Five times a year we need a holder for the small camera that watches the guide line on the floor ahead of a greenhouse cart. The camera is a 110 g cylinder, 36 mm in diameter and 60 mm long, lying across the cart with an M4 thread in the centre of each end; its lens, 20 mm in diameter, stands out at mid-length to 34 mm from the cylinder's axis, and must be set about 30° downward and stay there while the cart shakes over soil. Its axis lies 36 mm above the deck, which offers two M4 threads 16 mm to each side of the camera's middle, on a line straight below that axis. The air is damp.

The camera's end threads lie on its own axis, so a U that grips both ends is holder and tilt hinge in one: loosen two screws, turn the camera, tighten. I laser-cut a strip of 2 mm DC01 steel, bend it twice and zinc plate it against the damp.

The arms stand 60 mm apart inside, to match the camera, and the thin steel gives enough for the screws to pull them onto its ends. They are 28 mm wide and rise to 48 mm, which leaves 12 mm above the pivot holes' centres.

With the axis at 36 mm the underside of the camera's body is 18 mm above the deck. The base and its two button heads take little more than 4 mm of that, so the body clears them at any tilt. The lens hangs lower: at 30° its rim is 36 - 34 sin 30° - 10 cos 30° = 10.3 mm above the deck, in front of the base. Turned further down, it passes between the button heads and meets the base only at about 57°. The base screws go in first, then the camera. At 110 g the load is trivial; the sheet is chosen for stiffness and easy bending.

The model, in build123d:

```python
"""Camera fork."""

from math import atan2, cos, degrees, pi, radians, sin
from build123d import *

DOWN = (0, 0, -1)
CUT = Mode.SUBTRACT


def polar(r, angle, x=0, y=0):
    return x + r * cos(radians(angle)), y + r * sin(radians(angle))


def grid(xs, ys):
    return [(x, y) for x in xs for y in ys]


def both(v):
    return -v, v


def level(points, z):
    return [(x, y, z) for x, y in points]


PITCH = {2.5: 0.45, 3: 0.5, 4: 0.7, 5: 0.8, 6: 1, 8: 1.25, 10: 1.5, 16: 2}
CLEARANCE = {2.5: 2.9, 3: 3.4, 4: 4.5, 5: 5.5, 6: 6.6, 8: 9, 16: 16.5}
COUNTERBORE = {2.5: 5, 3: 6.2, 4: 8, 5: 10, 6: 11, 8: 15}
LEAD_IN = 0.5
GUIDE_HOLES = grid(both(16), (0,))


def outline(points, r=0):
    """A closed sketch through points, with its corners rounded to r."""
    with BuildSketch() as sketch:
        with BuildLine():
            Polyline(*points, close=True)
        make_face()
        if r:
            fillet(sketch.vertices(), r)
    return sketch.sketch


def prism(sketch, z0, z1, mode=Mode.ADD, plane=Plane.XY):
    extrude(plane.offset(z0) * sketch, z1 - z0, dir=plane.z_dir, mode=mode)


def holes(kind, size, mouths, depth, way=DOWN, head=0):
    """plain, drilled (to a point), reamed, seat (bored, with a lead-in): size is the diameter. clear, sunk, counterbored (head deep), tapped, fine (tapped), blind (tapped): size is the metric thread."""
    r = (CLEARANCE[size] if kind in ("clear", "sunk", "counterbored") else size) / 2
    wall = [(r, 0), (r, depth), (0, depth)]
    if kind == "sunk":
        wall[:1] = [(1.12 * size, 0), (r, 1.12 * size - r)]
    elif kind == "counterbored":
        wall[:1] = [(COUNTERBORE[size] / 2, 0), (COUNTERBORE[size] / 2, head), (r, head)]
    elif kind == "seat":
        wall[:1] = [(r + LEAD_IN, 0), (r, LEAD_IN)]
    elif kind == "drilled":
        wall[2] = (0, depth + 0.6 * r)
    elif kind in ("blind", "reamed"):
        core, bottom = (r - PITCH[size] / 2, depth + 2 * PITCH[size]) if kind == "blind" else (r - 0.05, depth + 1.2)
        wall[2:] = [(core, depth), (core, bottom), (0, bottom + 0.6 * core)]
    tool = Solid.revolve(Face(Wire.make_polygon([(0, 0, 0)] + [(x, 0, z) for x, z in wall])), 360, Axis.Z)
    with Locations(*[Plane(mouth, z_dir=way) for mouth in mouths]):
        add(tool, mode=CUT)


def folded(path, t, r, y0, y1):
    """Sheet of thickness t along the (x, z) middle line path, bent to inside radius r, from y0 to y1."""
    headings = [atan2(b[1] - a[1], b[0] - a[0]) for a, b in zip(path, path[1:])]
    turns = [0] + [(b - a + pi) % (2 * pi) - pi for a, b in zip(headings, headings[1:])] + [0]
    corners = [(polar(s * t / 2 / cos(turn / 2), degrees(heading + turn / 2) + 90, *p), turn and (r if turn * s > 0 else r + t))
               for s in (1, -1) for p, heading, turn in list(zip(path, headings[:1] + headings, turns))[::s]]
    with BuildSketch() as section:
        add(outline([p for p, _ in corners]))
        for p, radius in corners:
            if radius:
                fillet(section.vertices().sort_by_distance((*p, 0))[0], radius)
    prism(section.sketch, -y1, -y0, plane=Plane.XZ)


with BuildPart() as fork:
    folded([(-31, 48), (-31, 1), (31, 1), (31, 48)], 2, 2, *both(14))
    holes("clear", 4, level(GUIDE_HOLES, 2), 2)
    for s in both(1):
        holes("clear", 4, [(s * 32, 0, 36)], 2, (-s, 0, 0))

result = fork.part
```
